A depth camera looks out through a window in the nose of a cleaning robot. It needs a mount on the steel bulkhead behind it.

Measure from the bulkhead's front face, the centreline, and two M4 threads in the bulkhead, 22 mm to each side.
- The camera is 90 wide, 25 high and 25 deep, and weighs 72 g. Its two M3 threads are in the back, 22.5 mm to each side of its middle.
- The middle of its back must stand 30 mm ahead of the bulkhead and 42 mm above the M4 threads, with the camera tilted 10° down.
- An electrics cover begins 15 mm below the M4 threads.

The aim must survive vibration and repeated removal. All screws are to be reached from the front or back with the mount in hand. 300 a year.

The tilt should come from the part itself, so that nobody has to set it. A Z-fold does this: a foot flat on the bulkhead, a short arm forward, and a leaf that leans 10°.

I take 3 mm S235, laser-cut, bent and powder coated. For a 72 g camera it is far stronger than needed, and stiff enough to keep the aim.

The foot hangs below the arm, so its two 4.5 mm holes stay open to a driver from the front, under the camera. It ends 8 mm below the screws, clear of the electrics cover.

The leaf rises behind the camera to 10 mm above its middle. Two 3.4 mm holes take the camera's M3 screws from behind, so camera and bracket are joined on the bench first. A width of 64 mm leaves about 8 mm of sheet outside each hole.

CAD program (CadQuery, mm):

```python
"""Nose camera bracket. Tilts the camera down as far as its recess allows: it sees the floor from 0.8 m ahead of the nose.

Origin on the floor under the robot's drive axle, z up; the nose points to -x. The bulkhead's front face is at x = -319, the M4 threads at z = 730."""

import math
import cadquery as cq

CAMERA_Z = 768
CAMERA_X = -381
SIDES = (-1, 1)
SHEET = 3
FRAME_X = (-319, 110)
CAMERA_DEPTH, CAMERA_TILT, CAMERA_FOOT = 25, 10, (722, 748)


def sin(degrees):
    return math.sin(math.radians(degrees))


def cos(degrees):
    return math.cos(math.radians(degrees))


def tan(degrees):
    return math.tan(math.radians(degrees))


def edge_at(point):
    """The edge across the robot whose middle is at a point (x, z)."""
    return cq.selectors.NearestToPointSelector((point[0], 0, point[1]))


CAMERA = cq.Plane((CAMERA_X + 7.5, 0, CAMERA_Z), (0, -1, 0), (-cos(CAMERA_TILT), 0, -sin(CAMERA_TILT)))
CAMERA_SCREWS = cq.Plane(CAMERA.toWorldCoords((0, 0, -CAMERA_DEPTH - SHEET)), (0, -1, 0), (cos(CAMERA_TILT), 0, sin(CAMERA_TILT)))
NOSE_BRACKET_SCREWS = cq.Plane((FRAME_X[0] - SHEET, 0, CAMERA_FOOT[0] + 8), (0, -1, 0), (-1, 0, 0))

(foot, arm), top = CAMERA_FOOT, CAMERA.toWorldCoords((0, 10, -CAMERA_DEPTH - SHEET))
bend_x = top.x + (top.z - arm) * tan(CAMERA_TILT)

# The section's corners, on the bulkhead's side and on the nose's side of the sheet
near = [(FRAME_X[0], foot), (FRAME_X[0], arm), (bend_x, arm), (top.x, top.z)]
far = [
    (FRAME_X[0] - SHEET, foot),
    (FRAME_X[0] - SHEET, arm - SHEET),
    (bend_x + SHEET * tan(CAMERA_TILT) - SHEET / cos(CAMERA_TILT), arm - SHEET),
    (top.x - SHEET * cos(CAMERA_TILT), top.z - SHEET * sin(CAMERA_TILT)),
]

bracket = (
    cq.Workplane("XZ")
    .polyline(near + far[::-1])
    .close()
    .extrude(32, both=True)
    .edges(edge_at(near[1]) + edge_at(far[2]))
    .fillet(2 * SHEET)
    .edges(edge_at(far[1]) + edge_at(near[2]))
    .fillet(SHEET)
)
bracket = (
    bracket.copyWorkplane(cq.Workplane(CAMERA_SCREWS))
    .pushPoints([(s * 22.5, 0) for s in SIDES])
    .hole(3.4, 4)
)
bracket = (
    bracket.copyWorkplane(cq.Workplane(NOSE_BRACKET_SCREWS))
    .pushPoints([(s * 22, 0) for s in SIDES])
    .hole(4.5, 4)
)

result = bracket
```
